- Last gear in the foot drive of a small toy robot; it turns the axle that carries both drive wheels.
- Datum: the axle's centreline, and the face of the gearbox boss at one end. The opposite boss is 6.8 mm away.
- Axle: 2 mm steel, knurled where this gear sits.
- Driven by a 12-tooth pinion: module 0.5, 20 degrees, profile shift +0.3. Its centre is 11 mm away and its teeth run from 3.55 to 6.95 from the datum.
- The same shaft carries a larger wheel, from 1.55 to 3.55, whose tips come within 3.15 mm of the axle's centreline.
- At most 44 mN m; about 135 rpm in steady running. It runs in grease, with both directions alike.
- It must be quiet and cheap: 120,000 a year.

The centre distance fixes the teeth: 2 x 11 / 0.5 - 12 = 32. The pinion is shifted by +0.3, so this gear takes -0.3, and the pair still meshes at 11 mm.

The load is light. At 8 mm radius, 44 mN m is 5.5 N on a tooth, and a face 2.4 mm wide carries that in acetal. Acetal also runs quietly in grease and comes from the mould with finished teeth.

The neighbour's large wheel sets the rest of the shape. The toothed disc lies at the far end, 0.7 mm clear of it. Past it runs only a slim hub of 3.8 mm, which leaves 1.25 mm to the wheel's tips.

That hub brings the gear to 6.5 mm long, so the two bosses locate it with 0.3 mm of end play. It also gives the 1.95 mm bore its full length of grip on the knurled axle. Both ends of the bore are flared for pressing on.

CAD program (CadQuery, mm):

```python
"""Output gear, about x. Its hub ends at x = 0; the boss face that is the datum lies at x = 0.15, and distances from it run toward -x."""

import math
import cadquery as cq

BORE_LEAD = 0.2
PRESS_BORE = 1.95
GEAR_HUB_D = 3.8
MODULE, SHIFT, BACKLASH = 0.5, 0.3, 0.05
WHEEL_TEETH = 32
GEAR_X = (-6.5, 0)  # end to end; each has a flat face for its gates
FACE_X = (-6.5, -4.1)  # the teeth of the large wheels


def polar(at, radius, angle):
    """The (y, z) that lies radius from at, angle above +y."""
    return at[0] + radius * math.cos(math.radians(angle)), at[1] + radius * math.sin(math.radians(angle))


PRESSURE = math.radians(20)


def half_tooth(teeth, shift, radius):
    """Half the angle that an involute tooth takes at that radius, in radians."""
    angle = math.acos(min(MODULE * teeth / 2 * math.cos(PRESSURE) / radius, 1))
    return (math.pi / 2 + 2 * shift * math.tan(PRESSURE) - BACKLASH / MODULE) / teeth + math.tan(PRESSURE) - PRESSURE - math.tan(angle) + angle


def spur(teeth, shift, x0, x1):
    """Involute teeth about x; the first points along +y."""
    pitch = MODULE * teeth / 2
    root, tip = pitch + MODULE * (shift - 1.25), pitch + MODULE * (shift + 1)
    foot = pitch * math.cos(PRESSURE)
    middle = 0.6 * foot + 0.4 * tip

    def point(radius, way, tooth):
        return polar((0, 0), radius, math.degrees(2 * math.pi * tooth / teeth + way * half_tooth(teeth, shift, radius)))

    profile = cq.Workplane("YZ", origin=(x0, 0, 0)).moveTo(*point(root, -1, 0))
    for k in range(teeth):
        if k > 0:
            profile = profile.lineTo(*point(root, -1, k))
        profile = (
            profile.lineTo(*point(foot, -1, k))
            .threePointArc(point(middle, -1, k), point(tip, -1, k))
            .lineTo(*point(tip, 1, k))
            .threePointArc(point(middle, 1, k), point(foot, 1, k))
            .lineTo(*point(root, 1, k))
        )
    return profile.close().extrude(x1 - x0)


def bore(d, x0, x1):
    """A bore about x with a lead-in at both ends."""
    r = d / 2
    return (
        cq.Workplane("XY")
        .polyline([(x0, 0), (x0, r + BORE_LEAD), (x0 + BORE_LEAD, r), (x1 - BORE_LEAD, r), (x1, r + BORE_LEAD), (x1, 0)])
        .close()
        .revolve(360, (0, 0, 0), (1, 0, 0))
    )


(start, end), (front, back) = GEAR_X, FACE_X
hub = cq.Workplane("YZ", origin=(back - 0.1, 0, 0)).circle(GEAR_HUB_D / 2).extrude(end - back + 0.1)
gear = spur(WHEEL_TEETH, -SHIFT, front, back).union(hub).cut(bore(PRESS_BORE, start, end))

result = gear
```
